This link joins a robot's roll drive to its pitching wrist; 1,000 are needed a year. Datum: crossing of roll axis x and pitch axis y, x pointing back.

Requirements:
- Roll flange at x = 202.5: Ø75 disc entering 4 mm, Ø28 hollow hub, nine M3 screws on a 40 mm circle driven from the wrist side, Ø3 dowel at y = -30.
- Wrist: 48 mm wide at the pivot, 62 at its foot, turning ±120° and sweeping about 75 mm back.
- Wrist stops: two Ø6 pins with Ø10 sleeves in the fork's cheek on the +y side, one for each end; the wrist meets the sleeve 1.5° past it.
- Pitch gear at y = -35: sleeve Ø38.1 with Ø53 flange, twelve M3 on 44.
- Opposite bearing: Ø52 × 7, inner face at y = 30. Both bearings must run in line.
- Pitch motor, 40 mm square, 126 mm behind the pitch axis and 20 below; its bracket lies at y = -38.
- Side covers at y = ±43; a window on top.
- About 130 N m bending at the flange for a moment in an overrun.
- Indoor use.

The link has to be a fork, a motor housing and a cable duct in one piece. I cast it in A356 in a gravity die, with one sand core that also forms the fork, then mill the seats.

The fork is 68 mm wide inside, which leaves 3 mm each side of the wrist's foot. Its crotch stands 80 mm from the pitch axis, clear of the wrist's sweep.

The nine flange screws bear on a bulkhead with 8 mm of metal under their heads. A Ø54 hatch in the crotch wall lets the driver reach them, since screws and washers span 47 mm.

The Ø38.1 bore is finished from the far side, through the bearing seat, so both are cut on one line. The bearing rests against a 3 mm lip.

The far flank is open under its cover, for the cables. On the near one the belt runs outside a 6 mm wall, which is open only where the motor passes. The 30 mm bore in the bulkhead passes the hub and its leads.

CAD program (CadQuery, mm):

```python
"""Forearm. The origin lies on the roll axis, 270 behind the pitch axis, which is thus at x = -270; J4 is the roll joint and J5 the pitch joint."""

import math
import cadquery as cq

FOREARM = 270
ROLL_SEAM = -67
SEAM_GAP = 0.5
J5_RANGE = (-120, 120)
J5_OVERRUN = 1.5
STOP_PIN, STOP_SLEEVE, STOP_BOSS, STOP_MEETS = 6, 10, 13, [(-22, -45), (31.5, -42)]  # in the far cheek of the fork, for the two ends of the wrist's foot
ORIGIN_DOT = 2.5
WRIST_PIN = (-27, 21, 4)
DRAFT = math.tan(math.radians(1))
STOCK = 2
CORE_R = 2.5
LEAD_IN = 0.5
PITCH = {3: 0.5, 4: 0.7}
CLEARANCE = {3: 3.4}
WASHER, WASHER_PLAY = {4: (9, 0.8)}, 0.5  # captive under a cap screw's head, and the room for it in its seat
SMALL_DOWEL = (3, 8)
UNIT_17_PCD, UNIT_17_N, UNIT_17_SEAL = 40, 12, 75
MOUTH = 3
RING_T = 7.5
BELT_PITCH = 3
WRIST_TEETH = 30
WRIST_BELT = 115
ELBOW_TOP = 49
FORE_HALF, FORK_R, FORK_GAP, FORK_BOSS, CROTCH_X, CROTCH_TOP, FORK_KNEE = 43, 41, 34, 27, -190, -183, -206  # the cored faces of the fork stand 3 off the wrist
FORE_FLOOR, FORE_BULKHEAD, FORE_HATCH_D, FORE_BORE = 38, -79.5, 54, 30
CROTCH_HOLE = (-193, 37.5)  # through the far cheek
SIDE_SCREWS = [(-98, 43), (-198, 42), (-FOREARM - 35.5, 0), (-198, -42), (-98, -43)]
TOP_SEAT = 45.5
TOP_WINDOW_X = (-180, -80)
TOP_WINDOW_HALF = (38, 30)
TOP_SCREWS = [(-174, 32), (-174, -32), (-86, 24), (-86, -24)]
WRIST_MOTOR_Z = -20
BRACKET_FRONT = -187
BELT_SLIDE = 3
BRACKET_REAR = -104.5  # the rear tab slides past the cover's screw boss
BRACKET_SCREWS = [(-180, -23.5), (-115.5, -25), (-115.5, -38)]
CUP_SET_PCD = 44
J5_SLEEVE_FLANGE, J5_SLEEVE_SEAT = 53, 35
THIN_BEARING = (38.1, 47.625, 6.35)
BEARING = (40, 52, 7)
BEARING_Y = 30
BEARING_GRIP, KEEPER_PCD = 0.02, 59  # this bearing locates the wrist: its inner ring lies between collar and spacer, its outer ring between a lip and three washers
RING_NIP = 0.15  # the pivot's shoulder and the washers stand this far off their seats, so that their screws clamp the narrowest rings too
GASKET_W = 2.2
GASKET_SET = 1.4
SADDLE_SCREW = -4
NEAR_SADDLE = (-114, 20)
FORE_SADDLE = (-232, 0)
FORE_WALL = -32
FORE_EARTH = (-185, -18)


def polar(r, angle, x=0, y=0):
    return x + r * math.cos(math.radians(angle)), y + r * math.sin(math.radians(angle))


def ring_of(pcd, count, start=0):
    return [polar(pcd / 2, start + 360 * k / count) for k in range(count)]


def rounded(points, radius=3):
    """The outline of a polygon with rounded corners; a point's third number is its own radius."""
    circles = []
    for before, point, after in zip(points[-1:] + points[:-1], points, points[1:] + points[:1]):
        here = cq.Vector(*point[:2])
        u, v = (cq.Vector(*before[:2]) - here).normalized(), (cq.Vector(*after[:2]) - here).normalized()
        r = point[2] if len(point) > 2 else radius
        centre = here + (u + v) * (r / u.cross(v).Length)
        circles.append((centre.x, centre.y, math.copysign(r, v.cross(u).z)))
    return circles


def oblong(x0, y0, x1, y1, radius=3):
    return rounded([(x0, y0), (x1, y0), (x1, y1), (x0, y1)], radius)


def grown(outline, by):
    return [(x, y, r + by) for x, y, r in outline]


def arcs(outline):
    """Start, middle and end of the arc on each circle of an outline."""
    normals = [math.degrees(math.atan2(b[1] - a[1], b[0] - a[0]) - math.acos((a[2] - b[2]) / math.dist(a[:2], b[:2])))
               for a, b in zip(outline, outline[1:] + outline[:1])]
    found = []
    for (x, y, r), start, end in zip(outline, normals[-1:] + normals[:-1], normals):
        sweep = (end - start) % 360 if r > 0 else -((start - end) % 360)
        found.append([polar(r, start + sweep * part, x, y) for part in (0, 0.5, 1)])
    return found


def wire(outline, plane):
    if len(outline) == 1:
        x, y, r = outline[0]
        return plane.moveTo(x, y).circle(r)
    bends = arcs(outline)
    path = plane.moveTo(*bends[0][0])
    for bend, after in zip(bends, bends[1:] + bends[:1]):
        path = path.threePointArc(bend[1], bend[2]).lineTo(*after[0])
    return path.close()


def prism(outline, plane, low, high):
    return wire(outline, plane.workplane(offset=low)).extrude(high - low)


def softened(solid):
    """A solid with the edges of its two ends rounded."""
    return solid.faces("|Y").edges().fillet(CORE_R)


def drafted(outline, half):
    """An outline in x and z, drawn from the parting y = 0 to both sides; it has its size at y = +-half."""
    sections = [(half, outline), (0, grown(outline, half * DRAFT)), (-half, outline)]
    return cq.Workplane(obj=cq.Solid.makeLoft([wire(section, near(y)).val() for y, section in sections], True))


def spun(profile, plane, points=((0, 0),)):
    """A profile of (radius, height) turned about the plane's normal, at each of the points."""
    solid = cq.Workplane("XZ").polyline(profile).close().revolve(360, (0, 0), (0, 1)).val()
    return plane.pushPoints(list(points)).eachpoint(lambda place: solid.moved(place), True)


def near(y, x=0, z=0):
    """The plane at y that looks to -y; its coordinates are x and z."""
    return cq.Workplane("XZ", origin=(x, y, z))


def far(y, x=0, z=0):
    """The plane at y that looks to +y; its coordinates are x and -z."""
    return cq.Workplane(cq.Plane((x, y, z), (1, 0, 0), (0, 1, 0)))


def above(z):
    return cq.Workplane("XY", origin=(0, 0, z))


def ahead(x):
    """The plane at x that looks to -x; its coordinates are -y and z."""
    return cq.Workplane(cq.Plane((x, 0, 0), (0, -1, 0), (-1, 0, 0)))


def flipped(points):
    """Points as seen from the other side."""
    return [(x, -y) for x, y in points]


def bored(plane, d, depth):
    """A bore with a lead-in."""
    r = d / 2
    return spun([(0, -depth), (r, -depth), (r, -LEAD_IN), (r + LEAD_IN, 0), (r + LEAD_IN, 0.01), (0, 0.01)], plane)


def drill_point(d):
    return d / 2 / math.tan(math.radians(70))


def drilled(plane, points, d, depth, over=0):
    return spun([(0, -depth - drill_point(d)), (d / 2, -depth), (d / 2, over), (0, over)], plane, points)


def reamed(plane, points, d, depth):
    r = d / 2
    core = r - 0.1
    return spun([(0, -depth - 1 - drill_point(2 * core)), (core, -depth - 1), (core, -depth), (r, -depth), (r, 0), (0, 0)], plane, points)


def tapped(plane, points, m, depth, through=False):
    pitch = PITCH[m]
    r, core = m / 2, (m - pitch) / 2
    thread = depth + 2.2 * pitch * through
    drill = depth + (3.8 if through else 3) * pitch
    return spun([(0, -drill - drill_point(2 * core)), (core, -drill), (core, -thread), (r, -thread), (r, 0), (0, 0)], plane, points)


def pitch_r(teeth):
    return teeth * BELT_PITCH / (2 * math.pi)


def centre_distance(teeth):
    r1, r2 = pitch_r(teeth[0]), pitch_r(teeth[1])
    free = BELT_PITCH * teeth[2] - math.pi * (r1 + r2)
    return (free + math.sqrt(free ** 2 - 8 * (r1 - r2) ** 2)) / 4


RING_RECESS = RING_T - MOUTH - SEAM_GAP


def origin_dot(plane, point):
    return drilled(plane, [point], ORIGIN_DOT, 1, over=1)


ROLL_CROWN = ELBOW_TOP + 0.8
FORE_END = ROLL_SEAM - SEAM_GAP
WRIST_MOTOR_X = -FOREARM + math.sqrt(centre_distance((WRIST_TEETH, WRIST_TEETH, WRIST_BELT)) ** 2 - WRIST_MOTOR_Z ** 2)
WRIST_BELT_ANGLE = math.degrees(math.atan2(WRIST_MOTOR_Z, WRIST_MOTOR_X + FOREARM))
J5_SCREWS = [polar(CUP_SET_PCD / 2, WRIST_BELT_ANGLE + 90 * group + step) for group in range(4) for step in (-17, 0, 17)]
KEEPER_Y, KEEPERS = BEARING_Y + BEARING[2] - RING_NIP, ring_of(KEEPER_PCD, 3, 30)
ROLL_SCREWS = ring_of(UNIT_17_PCD, UNIT_17_N)
RING_SCREWS, RING_DOWEL = ROLL_SCREWS[::4], [(30, 0)]  # three screws keep the J4 flange on its reducer, and the other nine pass through the forearm too
FORE_SCREWS = [point for point in ROLL_SCREWS if point not in RING_SCREWS]
BELT_POCKET = [(-FOREARM, 0, 30), (-88, -29, 8), (-88, 29, 8)]
TOP_WINDOW = rounded([(TOP_WINDOW_X[0], -TOP_WINDOW_HALF[0]), (TOP_WINDOW_X[1], -TOP_WINDOW_HALF[1]), (TOP_WINDOW_X[1], TOP_WINDOW_HALF[1]), (TOP_WINDOW_X[0], TOP_WINDOW_HALF[0])], 5)
TOP_OPENING = rounded([(-175, -29), (-86, -22), (-86, 22), (-175, 29)], 13)


def on_fork(x, z, pitch):
    """Where a point of the wrist lies on the forearm when J5 stands at pitch."""
    return polar(math.hypot(x, z), pitch - 90 + math.degrees(math.atan2(z, x)), -FOREARM)


WRIST_STOPS = [on_fork(x + side * STOP_SLEEVE / 2, z, limit + side * J5_OVERRUN) for (x, z), limit, side in zip(STOP_MEETS, J5_RANGE, (-1, 1))]


def forearm_side(end, radius=1):
    lip, root = ELBOW_TOP - 2, ELBOW_TOP
    return [(-FOREARM, 0, FORK_R), (FORK_KNEE, 20 - lip, 20), (end - radius, radius - root, radius), (end - radius, root - radius, radius), (FORK_KNEE, lip - 20, 20)]


def forearm_outside():
    faces = cq.Workplane("YZ", origin=(FORE_END, 0, 0)).rect(2 * FORE_HALF, 120).extrude(-300)
    return drafted(forearm_side(FORE_END + STOCK), FORE_HALF + STOCK).intersect(faces)


def forearm_room():
    crotch = rounded([(-340, -60), (CROTCH_TOP + 5, -60), (CROTCH_X, -34, 12), (CROTCH_X, 34, 12), (CROTCH_TOP + 5, 60), (-340, 60)])
    cavity = rounded([(CROTCH_X + 6, -36), (-174, -42), (-110, -42), (-102, -37), (FORE_BULKHEAD - STOCK, -37), (FORE_BULKHEAD - STOCK, 37), (CROTCH_X + 6, 37)], 4)
    room = softened(prism(crotch, near(0), -FORK_GAP, FORK_GAP))
    for side in (-1, 1):  # bosses of the wrist's bearings
        room = room.cut(prism([(-FOREARM, 0, FORK_R - 0.5)], near(side * (FORK_BOSS + 4)), -4, 4))
    room = (
        room
        .union(softened(prism(cavity, near(0), -FORE_HALF - 8, -FORE_WALL)))
        .union(prism(grown(BELT_POCKET, -STOCK), near(0), FORE_FLOOR + STOCK, FORE_HALF + 8))
        .union(softened(prism(grown(BELT_POCKET, -0.5), near(0), -FORE_HALF - 8, -FORE_FLOOR)))
    )
    for point in WRIST_STOPS:
        room = room.cut(prism([(*point, STOP_BOSS / 2)], near(0), -FORE_HALF - STOCK, -FORK_GAP - 1))
    return (
        room
        # pad and boss of the earth terminal
        .cut(prism(oblong(CROTCH_X - 2, FORE_EARTH[1] - 7, FORE_EARTH[0] + 5.5, FORE_EARTH[1] + 15), near(0), -FORE_FLOOR - STOCK, -FORK_GAP - 1))
        .cut(prism([(*FORE_EARTH, 4.8)], near(0), -FORK_GAP - 2, 7 - FORK_GAP))
        .union(prism(oblong(WRIST_MOTOR_X - 24, -41.8, WRIST_MOTOR_X + 22.5, 12, 4), near(0), 0, FORE_HALF + 8))
        .union(prism([(-FOREARM, 0, THIN_BEARING[0] / 2 - STOCK)], near(0), 0, FORE_HALF + 8))
        .union(prism([(-FOREARM, 0, BEARING[1] / 2 - 4.5)], near(0), -FORE_HALF - 8, 0))
        .union(prism([(0, 0, FORE_HATCH_D / 2)], ahead(CROTCH_X), -10, 5))
        .union(prism([(0, 0, FORE_BORE / 2 - STOCK)], ahead(FORE_END), -8, 16))
        .union(prism(grown(TOP_OPENING, -STOCK), above(0), 30, 56))
    )


forearm = forearm_outside().cut(forearm_room())

# Near side
floor, sleeve_seat, cheek = near(-FORE_FLOOR), near(-J5_SLEEVE_SEAT, -FOREARM), J5_SLEEVE_SEAT - FORK_BOSS
forearm = (
    forearm
    # Belt pocket and bracket seat
    .cut(prism(BELT_POCKET, near(-FORE_HALF), FORE_FLOOR - FORE_HALF, 0))
    .cut(prism(oblong(BRACKET_FRONT - 3, -43.8, BRACKET_REAR + BELT_SLIDE, -10, 4.2), near(-FORE_HALF), FORE_FLOOR - FORE_HALF, 0))
    # J5 sleeve seat, bore and reducer screws
    .cut(near(-FORE_FLOOR, -FOREARM).circle((J5_SLEEVE_FLANGE + 0.5) / 2).extrude(J5_SLEEVE_SEAT - FORE_FLOOR))
    .cut(bored(sleeve_seat, THIN_BEARING[0], cheek + 1))
    .cut(tapped(sleeve_seat, J5_SCREWS, 3, cheek, through=True))
    # Bracket, saddle and cover screws
    .cut(tapped(floor, BRACKET_SCREWS, 4, 6, through=True))
    .cut(tapped(floor, [(NEAR_SADDLE[0] - SADDLE_SCREW, NEAR_SADDLE[1])], 3, FORE_FLOOR + FORE_WALL, through=True))
    .cut(tapped(near(-FORE_HALF), SIDE_SCREWS, 4, 8))
)

# Far side
keeper_seat, earth_seat = far(KEEPER_Y, -FOREARM), far(FORE_FLOOR, *FORE_EARTH)
pin_x, pin_z, pin = WRIST_PIN
forearm = (
    forearm
    # Bearing seat N7, its lip and its screws
    .cut(bored(far(FORE_FLOOR, -FOREARM), BEARING[1] - BEARING_GRIP, FORE_FLOOR - BEARING_Y))
    .cut(far(BEARING_Y, -FOREARM).circle((BEARING[1] - 4) / 2).extrude(-4))
    .cut(keeper_seat.pushPoints(KEEPERS).circle((WASHER[4][0] + WASHER_PLAY) / 2).extrude(FORE_HALF - KEEPER_Y))
    .cut(tapped(keeper_seat, KEEPERS, 4, KEEPER_Y - FORK_BOSS, through=True))
    # Cover and saddle screws
    .cut(tapped(far(FORE_HALF), SIDE_SCREWS, 4, 8))
    .cut(tapped(far(FORE_FLOOR, *FORE_SADDLE), [(SADDLE_SCREW, 0)], 3, 6))
    # Stop pins, origin pin hole and hole at the crotch
    .cut(reamed(far(FORE_HALF), flipped(WRIST_STOPS), STOP_PIN, FORE_HALF - FORK_GAP + 1.5))
    .cut(reamed(far(FORE_HALF, -FOREARM), flipped([(pin_x, pin_z)]), pin, FORE_HALF - FORK_BOSS + 1.5))
    .cut(drilled(far(FORE_HALF), flipped([CROTCH_HOLE]), 3, FORE_HALF - FORK_GAP + 1.5))
    # Earth terminal seat and screw
    .cut(prism(oblong(-8, -17, 8, 9, 4.5), earth_seat, 0, STOCK + 0.5))
    .cut(tapped(earth_seat, [(0, 0)], 4, 6.5))
)

# Roll seam
back = ahead(FORE_END).workplane(invert=True)
recess = back.workplane(offset=-RING_RECESS)
forearm = (
    forearm
    # Recess for the J4 flange, cable way and screw seat
    .cut(bored(back, UNIT_17_SEAL, RING_RECESS))
    .cut(prism([(0, 0, FORE_BORE / 2)], recess, -12, 0))
    .cut(prism([(0, 0, (UNIT_17_PCD + 8) / 2)], back.workplane(offset=FORE_BULKHEAD - FORE_END), -STOCK - 1, 0))
    # J4 screws and dowel
    .cut(drilled(recess, FORE_SCREWS, CLEARANCE[3], 10))
    .cut(reamed(recess, RING_DOWEL, SMALL_DOWEL[0], SMALL_DOWEL[1] / 2 + 0.5))
)

# Top
forearm = (
    forearm
    # Origin marks
    .cut(origin_dot(above(ROLL_CROWN), (ROLL_SEAM - 4, 0)))
    .cut(origin_dot(above(FORK_R), (-FOREARM, 4 - FORE_HALF)))
    # Window seat, opening, gasket rebate and screws
    .cut(prism(grown(TOP_WINDOW, 0.4), above(TOP_SEAT), 0, 5))
    .cut(prism(TOP_OPENING, above(TOP_SEAT), -9.5, 0))
    .cut(prism(grown(TOP_OPENING, GASKET_W + 0.2), above(TOP_SEAT), -GASKET_SET, 0))
    .cut(tapped(above(TOP_SEAT), TOP_SCREWS, 3, 8.5, through=True))
)

result = forearm
```
